The operator's switches sit in the rounded tail of a survey boat's cabin, but they must stay wired to the deck when the cabin lifts off. Design their support, 60 a year.

Datum: x from the bow, y from the centre plane, z from the ground, in mm. The tail's inner surface has a 133 radius about a cross axis at x 1,275, z 283. Its opening is 184 wide and 46° of arc, centred 45° up. A 3 mm foam seal round the opening must be squeezed to 2 as the cabin comes down.

It holds a main switch, a stop button and a charge socket, each 22 in diameter and 60 apart, and a 12 mm fuse holder. None may stand in the cabin's way.

The deck is at z 266.5, with M4 threads at x 1,339 and 1,387, y ±124. Between y 78 and 143 on each side it is free, but motor cables cross there up to 45 above it. Rain reaches the front.

A curved sealing face, a sloping pocket and legs in one piece would take several bent parts or a costly mould. For 60 a year I print it in PA12.

The pocket is 98 x 184 mm inside, with 3 mm walls along its length, ends solid out to the legs and a 5 mm floor. The floor lies at 45°, 118 mm from the tail's axis, 17 mm below the cabin's outer curve. It has three 22.5 mm holes at 60 mm pitch and one of 12.5 mm for the fuse.

Round the pocket runs a 3 mm flange with an outer radius of 131 mm. That is 2 mm inside the cabin's skin, the height of the squeezed seal. The flange reaches 14 mm beyond the opening at the sides and 7° above and below, to give the foam its seat.

Two 4 mm legs at y ±100 stand in the free strips, with feet turned outward over the deck's threads. A 44 x 40 mm window in each leg lets the motor cables through.

The floor and the long edges span 200 mm between the legs. With a plain 3 mm floor their second moment would be only about 870 mm⁴. In PA12 (E about 1,700 MPa) a 100 N push on the stop button would sink them by up to 100 x 200³ / (48 x 1,700 x 870) = 11 mm. The foam along the long edges, at some 20 kPa, also presses with about 100 N, which would be enough to push the middle away, lose most of the 1 mm squeeze and let rain in.

So the floor is 5 mm thick and has a rim under its whole edge, 4 mm thick and 18 deep, which runs into the legs at both ends. That raises the second moment to about 21,500 mm⁴ and cuts the 11 mm to about 0.5. The foam's push is spread along the edges and bows them by five eighths of that, 0.3 mm. The floor also dishes between the rim's long sides, 96 mm apart. With a plate stiffness of 1,700 x 5³ / 10.1 = 21,000 N mm, the push adds 0.0165 x 100 x 96² / 21,000 = 0.7 mm there; a 3 mm floor would add over 3. The threads of the switches and the fuse are at least 12 mm long and still take their 4 mm nuts. The rim's lowest edge stays 47 mm above the deck, clear of the motor cables. The fuse's forward lead runs 22 mm below the floor's face and would meet the rim, which reaches down to 23, so I ask the harness's designer to dip it to 28. The push also runs 74 mm from the middle of the feet and pries them up, so each foot has a 3 mm gusset to its leg at both ends, 20 high, which leaves 1.2 mm to the screws' heads.

CAD program (build123d, mm):

```python
"""Switch recess. It stands on the deck and is wired there; the cabin comes down on its gasket, and lifts off without it."""

from build123d import *

PLATE = 2.5
FLOOR_Z = 264
FLOOR = FLOOR_Z + PLATE
SEAL_GAP = 2
CABIN_X = (213, 1410)
ROOF_Z = 418
SKIN = 2
TAIL_R = 135
TAIL_AT = (CABIN_X[1] - TAIL_R, 0, ROOF_Z - TAIL_R)
SWITCH_PANEL = Pos(TAIL_AT) * Rot(0, 45, 0) * Pos(0, 0, 118)  # recess in the roof's tail
SWITCH_PITCH, RECESS, RECESS_ANGLE, RECESS_WALL = 60, (98, 184), 46, 3
CONTROL_FUSE = SWITCH_PANEL * Pos(-32, -SWITCH_PITCH / 2, 0)
RECESS_FLANGE, RECESS_LEG = (14, 7), (1331, 1395, 100, 4)  # width and angle of the flange; a leg's x from and to, y and thickness
RECESS_FLOOR, RECESS_RIM, RECESS_GUSSET = 5, (4, 18), (3, 24, 20)  # the floor's thickness; thickness and depth of the rim under it; a gusset's thickness, reach and height
RECESS_FIXINGS = [Pos(x, s * 124, FLOOR) for s in (-1, 1) for x in (RECESS_LEG[0] + 8, RECESS_LEG[1] - 8)]
EAR_T = 3
UP = (0, 0, 1)
CLEAR = {3: 3.4, 4: 4.5, 5: 5.5, 8: 9}


def frame(at, way=UP):
    return Plane(origin=at, z_dir=way).location


def block(x0, x1, y0, y1, z0, z1, mode=Mode.ADD):
    with Locations((x0, y0, z0)):
        Box(x1 - x0, y1 - y0, z1 - z0, align=Align.MIN, mode=mode)


def boss(places, d, length, mode=Mode.ADD):
    """Cylinders that rise from the places along their z, or sink if the length is negative."""
    with Locations(*places):
        Cylinder(d / 2, abs(length), align=(Align.CENTER, Align.CENTER, Align.MIN if length > 0 else Align.MAX), mode=mode)


def bore(places, d, length):
    boss(places, d, length, Mode.SUBTRACT)


def outline(points, plane=Plane.XZ):
    with BuildSketch(plane) as s:
        with BuildLine():
            Polyline(*points, close=True)
        make_face()
    return s.sketch


def rounded(w, h, r, at=(0, 0), plane=Plane.XY):
    with BuildSketch(plane) as s:
        with Locations(at):
            RectangleRounded(w, h, r)
    return s.sketch


def tail_sector(r0, r1, half, angle):
    """A cut through the roof's tail, from which a turn by the angle ends as far past the switch panel's middle."""
    start = Plane(Pos(TAIL_AT) * Rot(0, -45 - angle / 2, 0))
    return outline([(r0, -half), (r1, -half), (r1, half), (r0, half)], start)


SWITCHES = [SWITCH_PANEL * Pos(0, k * SWITCH_PITCH, 0) for k in (-1, 0, 1)]
R_RECESS, FLANGE_HALF, FLANGE_ANGLE = TAIL_R - SKIN - SEAL_GAP, RECESS[1] / 2 + RECESS_FLANGE[0], RECESS_ANGLE + 2 * RECESS_FLANGE[1]

(w, l), (x0, x1, y, t) = RECESS, RECESS_LEG
(rim, depth), (gusset, reach, height) = RECESS_RIM, RECESS_GUSSET
rim_foot = Plane(SWITCH_PANEL).offset(-RECESS_FLOOR - depth)
with BuildPart() as p:
    extrude(rounded(w + 2 * RECESS_WALL, 2 * y + t, 6, plane=rim_foot), 50)  # its ends lie in the legs
    extrude(rounded(w + 2 * (RECESS_WALL - rim), 2 * y + t - 2 * rim, 6 - rim, plane=rim_foot), depth, mode=Mode.SUBTRACT)
    for s in (-1, 1):
        block(x0, x1, *sorted((s * y, s * (y + t))), FLOOR, ROOF_Z)
        extrude(rounded(x1 - x0, 32, 3, ((x0 + x1) / 2, s * (y + 16)), Plane.XY.offset(FLOOR)), EAR_T)
        for x in (x0, x1 - gusset):
            corner, top = s * (y + t), FLOOR + EAR_T
            extrude(outline([(corner, top), (corner + s * reach, top), (corner, top + height)], Plane.YZ.offset(x)), gusset, dir=(1, 0, 0))
    extrude(rounded(x1 - x0 - 20, 40, 8, ((x0 + x1) / 2, FLOOR + 26), Plane.XZ), y + t, both=True, mode=Mode.SUBTRACT)
    boss([frame((TAIL_AT[0], -l, TAIL_AT[2]), (0, 1, 0))], 2 * R_RECESS, 2 * l, Mode.INTERSECT)
    revolve(tail_sector(R_RECESS - RECESS_WALL, R_RECESS, FLANGE_HALF, FLANGE_ANGLE), Axis(TAIL_AT, (0, 1, 0)), FLANGE_ANGLE)
    extrude(rounded(w, l, 3, plane=Plane(SWITCH_PANEL)), 30, mode=Mode.SUBTRACT)
    bore(SWITCHES, 22.5, -RECESS_FLOOR)
    bore([CONTROL_FUSE], 12.5, -RECESS_FLOOR)
    bore(RECESS_FIXINGS, CLEAR[4], EAR_T)

result = p.part
```
